The chest plate is the punch target of a boxing toy, 100,000 a year. A rival's fist, landing anywhere on it, must push a latch.

Datum: x from the centreline, z up from the guides' axes, d forward from the guides' inner ends. Guides at x ±30 are 5.3 mm across at d 0 and flare to 6.0 at d 8.2, where they end. A spring in front of each, 7.2 mm outside, 10 long when free and of 0.06 N/mm, stands on a seat at d 8.2.

The latch's face is at x 0, z 14.5, d 2.2, behind a 4 mm hole. It releases after 0.7 mm and tolerates 1.7.

The recess floor is at d 9.5 in the middle, at z 12, and curves back at 200 mm radius; the surrounding frame curves with it, 5.5 mm further forward. The recess has two lobes. Its half outline (x, z) is (0, 17.9), (29.2, 31.3), (44.2, 28), (52.9, 9.8), (50.3, -6.4), (31.3, -22), (0, -13.2), set 0.35 mm outward, with corners of 9.35 mm radius.

A fist seldom lands in the middle, so the plate must work when it tilts. I mould it in ABS with 1.6 mm walls. It is the toy's front, and polish there shows a sink mark wherever much more than 1 mm of plastic meets the wall from behind.

A round foot under the trigger has 3.8 mm of solid plastic. So the trigger is flat, 1.6 mm thick at its tip, and stands on the wall that parts the two lobes anyway. That wall is 2 mm thick, but any sink from it lies in the groove between the lobes.

A full shoulder on each post has 3 mm round its core. Crossed ribs, 0.9 mm thick and 7.6 mm wide, carry the springs instead, and the core runs down to the wall. That still leaves 2 mm round the core. It can't be less: the screw needs the 5 mm post, and a post that stood on thin ribs alone would lock the mould's core beneath it. So the domes get a fine spark-eroded grain, which hides a faint sink. The plate's sides have too little draft for grain and are polished.

Two posts, 5 mm at their tips, run in the flared guides. The flare lets the plate rock instead of jamming. A washer-head screw in each tip keeps the plate in, and the crossed ribs, which end at d 16.2, hold each spring at 8 mm, about 0.1 N apiece.

The trigger between them ends 0.3 mm short of the latch, so the plate never leans on it at rest. Its tip is rounded because it slides on the latch as that turns. A short rib meets the recess floor after 1.8 mm. The latch has then moved 1.5 mm: enough to release, and below its limit.

The rim's back edge stays 3.5 mm off the floor, which leaves room for one lobe to dip. Both lobes are domed at 95 mm radius.

With an even rim, a blow low on one lobe does not release the latch. The plate then tilts about the far screw's washer until the lobe's slanting lower edge is down. Measured square to that edge, the edge is 60 mm from the washer and the trigger only 11.6, so the trigger moves 3.5 x 11.6 / 60 = 0.7 mm, and it needs 0.3 + 0.7 = 1 mm. So each lobe has a stop at its lowest corner: 7 mm of the rim is 1 mm longer there, 2.5 mm off the floor. A low blow then rocks the plate's top inward, until the lobe's outer rim is down. Measured along x, that rim is 86 mm from the washer and the trigger 34, so the trigger moves 3.5 x 34 / 86 = 1.4 mm.

A blow straight over a stop has no lever to rock the plate. The stops are therefore in the rim itself, as far out as they can be, but a blow that only catches the rounded edge there can still leave the latch shut. Any stop has such a spot over it, so the lead engineer must say whether this one may stay.

The model, in build123d:

```python
"""Chest plate. It faces -y: the brief's d is -15 - y, and the brief's z is 134 less than z here."""

from functools import cache
from math import radians, tan
from build123d import *

COVER_WALL = 1.6
RIB_DRAFT = 0.6
SHUT_OFF = 4  # the lean of the corner stops' sides, where the halves of the mould close on each other
PILOT_D = 1.85
PILOT_L = 7.5
FRAME_R, FRAME_Y, FRAME_Z, RECESS_DEPTH = 200, -30, 146, 5.5
PLATE_OUTLINE = [(0, 151.9), (29.2, 165.3), (44.2, 162), (52.9, 143.8), (50.3, 127.6), (31.3, 112), (0, 120.8)]
PLATE_CORNER, PLATE_NOOK, PLATE_EDGE = 9, 5.8, 5.1
PLATE_TRAVEL, RIM_TRAVEL = 1.8, 3.5  # its middle trips the latch after 1 mm, and has moved 1.4 when a blow on one lobe brings its outer rim down
CORNER_STOP, CORNER_TRAVEL = (28, 34, 110, 117), 2.5  # the longer piece of rim at each lobe's lowest corner: from x to x, from z to z
SPRING_RIBS = (7.6, 0.9)  # width and thickness of the crossed ribs that carry each spring
LOBE_PEAK, LOBE_R = (7, -39, 141), 95
GUIDE_AT, GUIDE_D, GUIDE_END, PLATE_SPRING_SEATS = (30, 134), 5, -15, (-31.2, -23.2)
TRIGGER_Z, TRIGGER_D, TRIGGER_GAP = 148.5, 3.2, 0.3
LATCH_FRONT = -17.2
SIDES = (1, -1)  # left and right
X, Y, Z = Vector(1, 0, 0), Vector(0, 1, 0), Vector(0, 0, 1)


def rect(a0, a1, b0, b1):
    return [(a0, b0), (a1, b0), (a1, b1), (a0, b1)]


def whole(half):
    """An outline from its half on the side of +x."""
    return half + [(-a, b) for a, b in reversed(half) if a]


def sheet(axis, at):
    """The sketch plane square to an axis; its coordinates are the two others, in their order."""
    return {"x": Plane.YZ.offset(at), "y": Plane.XZ.offset(-at), "z": Plane.XY.offset(at)}[axis]


def drafted(sketch, axis, start, end, draft=RIB_DRAFT):
    """A flat sketch, extruded along an axis. It narrows toward the end by the draft, or widens if that is negative."""
    way = {"x": X, "y": Y, "z": Z}[axis] * (1 if end > start else -1)
    plane = sheet(axis, start)
    with BuildPart() as body:
        extrude(plane * sketch, abs(end - start), dir=way)
    solid = body.solid()
    sides = [face for face in solid.faces() if abs(face.normal_at().dot(way)) < 0.01]
    return solid.draft(sides, Plane(plane.origin, z_dir=way), draft) if draft else solid


def outline(points, corner=0, grow=0):
    """A polygon with round corners, whose sides may stand further out by grow."""
    if sum(a[0] * b[1] - a[1] * b[0] for a, b in zip(points, points[1:] + points[:1])) < 0:
        points = points[::-1]
    outward = [(Vector(b) - Vector(a)).cross(Z).normalized() for a, b in zip(points, points[1:] + points[:1])]
    with BuildSketch() as sketch:
        Polygon(*(Vector(p) + (m + n) * grow / (1 + m.dot(n)) for p, m, n in zip(points, outward[-1:] + outward, outward)), align=None)
        if corner:
            fillet(sketch.vertices(), corner)
    return sketch.sketch


def pad(axis, points, start, end, draft=RIB_DRAFT, corner=0, grow=0):
    """A drafted extrusion of a polygon: a rib, a lug or a pocket."""
    return drafted(outline(points, corner, grow), axis, start, end, draft)


def peg(at, way, d, length, draft=RIB_DRAFT):
    """A boss or a cored hole, d across where it starts."""
    plane = Plane(at, z_dir=way)
    if not draft:
        return Solid.make_cylinder(d / 2, length, plane)
    return Solid.make_cone(d / 2, d / 2 - length * tan(radians(draft)), length, plane)


def pilot(at, way, length=PILOT_L):
    """The cored hole in which a screw forms its thread."""
    return peg(at, way, PILOT_D + 0.06, length, 0.55).fuse(peg(at, way, PILOT_D + 0.6, 0.3, 45))


def mirrored(part, plane=Plane.YZ):
    with BuildPart() as other:
        mirror(part, about=plane)
    return other.part


def ball(depth):
    """The chest frame's curved front, or a face that much behind it."""
    return Solid.make_sphere(FRAME_R, Plane((0, FRAME_Y + depth + FRAME_R, FRAME_Z)))


@cache
def plate_skin(wall=0.0):
    (x, y, z), top, low = LOBE_PEAK, PLATE_OUTLINE[0][1], PLATE_OUTLINE[-1][1]
    with BuildSketch() as shape:
        add(outline([(a or -0.7, b + (0 if a else 0.2 if b < z else -0.3)) for a, b in PLATE_OUTLINE], grow=-wall))
        fillet(shape.vertices().sort_by(Axis.X)[2:], PLATE_CORNER - wall)
        fillet(shape.vertices().sort_by(Axis.X)[:2], PLATE_NOOK - wall)
    with BuildPart() as lobe:
        add(drafted(shape.sketch, "y", -16, y - 2, RIB_DRAFT))
        add(Solid.make_sphere(LOBE_R - wall, Plane((x, y + LOBE_R, z))), mode=Mode.INTERSECT)
        fillet(lobe.faces().filter_by(GeomType.SPHERE)[0].edges(), PLATE_EDGE - wall)
        split(bisect_by=Plane.YZ)
    with BuildPart() as skin:
        add([lobe.part, mirrored(lobe.part)])
        if not wall:  # a web fills the nooks between the lobes
            add(pad("y", whole([(0, top - 0.1), (5, top + 1.6), (5, low - 0.9), (0, low + 0.1)]), -16, FRAME_Y - 1.5, RIB_DRAFT))
    return skin.part


GUIDES = [(s * GUIDE_AT[0], GUIDE_AT[1]) for s in SIDES]


def behind_plate():
    """It ends the rim, but leaves a stop at each lobe's lowest corner, so that a low blow rocks the plate's top inward."""
    a, b, low, high = CORNER_STOP
    with BuildPart() as stops:
        add([pad("y", rect(s * a, s * b, low, high), -16, FRAME_Y, -SHUT_OFF) for s in SIDES])
        add(ball(RECESS_DEPTH - CORNER_TRAVEL), mode=Mode.SUBTRACT)
    with BuildPart() as behind:
        add(ball(RECESS_DEPTH - RIM_TRAVEL))
        add(stops.part, mode=Mode.SUBTRACT)
    return behind.part


tip, stop = LATCH_FRONT - TRIGGER_GAP, FRAME_Y + RECESS_DEPTH - PLATE_TRAVEL
with BuildPart() as room:
    add(plate_skin(COVER_WALL))
    add([peg((x, PLATE_SPRING_SEATS[0], z), -Y, GUIDE_D + 0.4, 8, -RIB_DRAFT) for x, z in GUIDES], mode=Mode.SUBTRACT)  # the posts' feet
    for a, b in (SPRING_RIBS, SPRING_RIBS[::-1]):
        add([pad("y", rect(x - a / 2, x + a / 2, z - b / 2, z + b / 2), PLATE_SPRING_SEATS[0], PLATE_SPRING_SEATS[0] - 8, -RIB_DRAFT) for x, z in GUIDES], mode=Mode.SUBTRACT)
with BuildPart() as plate:
    add(plate_skin())
    add([room.part, behind_plate()], mode=Mode.SUBTRACT)
    add([peg((x, GUIDE_END, z), -Y, GUIDE_D, GUIDE_END - PLATE_SPRING_SEATS[0], -RIB_DRAFT) for x, z in GUIDES])
    with BuildPart() as trigger:
        add(peg((0, tip, TRIGGER_Z), -Y, TRIGGER_D - 0.2, tip - FRAME_Y, -RIB_DRAFT))
        fillet(trigger.edges().sort_by(Axis.Y)[-1], 1.2)
        # Its flat sides keep it within the wall between the lobes, on which it stands
        add(pad("y", rect(-COVER_WALL / 2, COVER_WALL / 2, TRIGGER_Z - 3, TRIGGER_Z + 3), tip + 1, FRAME_Y - 1, -RIB_DRAFT), mode=Mode.INTERSECT)
    add(pad("y", rect(-4.6, 4.6, TRIGGER_Z - 0.5, TRIGGER_Z + 0.5), stop, FRAME_Y - 9, -RIB_DRAFT) & plate_skin(COVER_WALL / 2))  # ends the trigger's stroke
    add([pilot((x, GUIDE_END, z), -Y, 19.3) for x, z in GUIDES], mode=Mode.SUBTRACT)  # down to the wall, against sink marks

result = plate.part
```
